Each hood pivot of a massage chair needs a visible outer cover over its round pod. Taking the outer face of the pod's steel strap as zero, the pod's housing ends in a rim of 209 mm radius at 22 mm, the hood's moving parts start at 45 mm, and three M3 threads wait in the strap on a 92 mm radius, 120° apart. A fixed pivot and its stop pin, which reaches 47 mm from the axis, pass out through the middle; the cover bears only its own weight and household knocks, and 6,000 are made a year.

The cover has to meet the housing's rim, stay under the moving hood and reach screws far below its face. Injection-moulded ABS with a 3 mm wall gives all of this in one piece, and takes paint.

The skirt is 209 mm in radius and meets the rim at 22 mm. The face lies at 42 mm, 3 mm short of the hood's parts, and slopes towards a rounded edge.

Three deep wells run from the face down to the strap. Each has a 3 mm floor with a 3.6 mm hole, so short M3 screws clamp the cover to steel and their heads stay out of the hood's way. The wells taper for release.

A central opening of 108 mm leaves 7 mm round the stop pin.

CAD program (CadQuery, mm):

```python
"""Pod ring. z points outward along the pivot's axis; the strap's outer face, the brief's zero, lies at z = 274."""

from math import cos, radians, sin, tan
import cadquery as cq

WALL = 3  # moulded covers
DRAFT = tan(radians(1))


def polar(centre, radius, angle):
    return centre[0] + radius * cos(radians(angle)), centre[1] - radius * sin(radians(angle))


POD_R = 209
POD_IN, POD_SEAM, POD_OUT, STRAP_T = 265, 296, 316, 6
STRAP_Y = POD_IN + WALL
RING_SCREWS = [polar((0, 0), 92, a) for a in (0, 120, 240)]
STOP_R = 42


def cone(d, length, draft=DRAFT):
    """A drafted boss or core pin, d across at its tip, which lies at the origin."""
    return cq.Solid.makeCone(d / 2, d / 2 + draft * length, length).rotate(
        cq.Vector(0, 0, 0), cq.Vector(0, 0, 1), 40
    )


def pod_ring_body(inset):
    top = cq.Vector(110, 0, POD_OUT - inset)
    rim = cq.Vector(POD_R - 0.5 - inset, 0, POD_OUT - 12 - inset)
    seam = POD_SEAM - bool(inset)
    points = [
        top,
        cq.Vector(0, 0, POD_OUT - inset),
        cq.Vector(0, 0, seam),
        cq.Vector(POD_R - inset, 0, seam),
        rim,
    ]
    edges = [cq.Edge.makeLine(a, b) for a, b in zip(points, points[1:])]
    edges.append(cq.Edge.makeTangentArc(top, cq.Vector(1, 0, -0.02), rim))
    profile = cq.Face.makeFromWires(cq.Wire.assembleEdges(edges))
    corner = sorted(profile.Vertices(), key=lambda v: v.X)[-2]
    profile = profile.fillet2D(4.5 - inset, [corner])
    return cq.Workplane("XZ").newObject([profile]).revolve(360, (0, 0, 0), (0, 1, 0))


def ring_wells(inset, d=13):
    """The room of the screw wells, grown by the wall under inset."""
    floor = STRAP_Y + STRAP_T
    length = POD_OUT - floor - (WALL - 1 if inset == WALL else -5)
    well = cone(d + 2 * inset, length, 1.5 * DRAFT)
    return (
        cq.Workplane("XY", origin=(0, 0, floor + WALL - inset))
        .pushPoints(RING_SCREWS)
        .eachpoint(lambda loc: well.moved(loc), True)
    )


def make_pod_ring():
    stop_hole = (
        cq.Workplane("XY", origin=(0, 0, POD_OUT - WALL - 1))
        .circle(STOP_R + 12)
        .extrude(WALL + 2)
    )
    screw_holes = (
        cq.Workplane("XY", origin=(0, 0, STRAP_Y + STRAP_T - 1))
        .pushPoints(RING_SCREWS)
        .circle(3.6 / 2)
        .extrude(WALL + 2)
    )
    return (
        pod_ring_body(0)
        .cut(pod_ring_body(WALL))
        .union(ring_wells(WALL))
        .cut(ring_wells(0))
        .cut(stop_hole)
        .cut(screw_holes)
    )


result = make_pod_ring()
```
